The crank handle of a hand winch turns on an M10 bolt, and this piece holds that bolt in the wheel, as far from the wheel's centre as it can. The wheel has a rim of 19 mm tube, bent to a radius of 228 mm at its centre line, and 12 mm round spokes in the same plane; in front of that plane the handle begins at 18 mm, with an 8.4 mm lock nut to fit behind it, and the bolt ends 4.5 mm behind the plane. The hand pushes with up to 220 N, 84 mm in front of the plane, and the yearly need is 3,000.

Tucked into the corner between rim and spoke, a round boss can be welded to both, so it resists the tipping push of the handle in two directions. With a diameter of 20 mm its centre lies at 228 - 9.5 - 10 = 208.5 mm, about as far out as it can go inside the rim, and 5 mm of steel surround the M10 thread.

It is 18 mm long and centred on the wheel's plane. Each end lies 0.5 mm inside the rim's tube, so nothing sticks out at the back, and the front leaves 9 mm for the 8.4 mm nut. The bolt engages over 13.5 mm, more than its own diameter. The push bends it by 220 N x 75 mm = 16.5 N·m at the boss's face, where the nut locks it.

Mild steel bar welds well and needs only sawing, drilling and tapping. The thread is cut after welding and masked from paint.

CAD program (FreeCAD, mm):

```python
"""Handle boss, along z from its back end; the wheel's plane is at z = 9."""

import FreeCAD as App
import Part
from FreeCAD import Vector

HANDLE_BOSS_D = 20
HANDLE_BOSS_L = 18
d = HANDLE_BOSS_D
length = HANDLE_BOSS_L
wall = (HANDLE_BOSS_D - 10) / 2

outer = Part.makeCylinder(d / 2, length)
bore = Part.makeCylinder(d / 2 - wall, length)

result = outer.cut(bore)
Part.show(result)
```
